On a submerged-arc nozzle the stem is live at 50 V, while the brass flux body round it may touch the work. Keep the two apart, and concentric.

Heights count down from the copper lug above. The stem is 16 across and runs to 91. The flux body has a 25 bore and is 35 outside. Its top edge slopes, from 12 down at the back to 32 down at the front. A thumb screw in its back wall, at 32, presses inward to hold it, so that it can be pulled off for cleaning. Flux enters the bore through a side inlet, whose upper edge is at 54, and must not be blocked.

Your part has to stay on the stem when the flux body comes off. Loads are light: the body, its hose and knocks. It gets warm and dusty. 40 a year.

Phenolic laminate insulates, stands more warmth than common plastics and turns cleanly, so this is a sleeve turned and reamed from rod.

The bore is 16.1 on the stem, and the outside 24.9 in the flux body. The wall between is 4.4, solid enough to take the thumb screw at 32.

It is 50 long. The slope crosses the body's wall too, so its bore gets 21 of guidance at the front and 35 at the back, yet the sleeve ends 4 above the flux inlet.

A collar, 36 across and 10 high, fills the space under the lug. It keeps the body's top edge at least 10 from the copper lug, and leaves about 2 free above the body.

The collar also holds the part on the stem. A 6 mm threaded hole from its front takes a brass insert with an M4 set screw, because a thread cut straight into laminate would soon crumble. Only 2 mm of laminate remains above and below that hole, so the screw is tightened gently.

The screw bears on the stem, so it and the insert are live too. At the back, the insert would be under 4 from the body's top edge, and only 2 if the body is pushed up against the collar, which is too little among dust. So the screw is at the front, where the body's edge is lowest and stays about 20 away. After cleaning, the body must go on again with its thumb screw to the back, or its high edge comes under the insert.

The model, in CadQuery:

```python
"""Cone insulator. The lug's underside is at z = -86, and the back is +Y."""

import cadquery as cq

STEM_D = 16
FLANGE_Z = -73
LUG_T = 13
CONE_BORE = 25
COLLAR_SCREW = (0, -18, FLANGE_Z - LUG_T - 5)  # live, so at the front, where the flux body's edge is lowest
INSERT_D = 6

top = FLANGE_Z - LUG_T
collar = (
    cq.Workplane("XY", origin=(0, 0, top))
    .circle(36 / 2)
    .circle((STEM_D + 0.1) / 2)
    .extrude(-10)
)
sleeve = (
    cq.Workplane("XY", origin=(0, 0, top))
    .circle((CONE_BORE - 0.1) / 2)
    .circle((STEM_D + 0.1) / 2)
    .extrude(-50)
)
insert = cq.Workplane("XZ", origin=COLLAR_SCREW).circle(INSERT_D / 2).extrude(-12)

result = collar.union(sleeve).cut(insert)
```
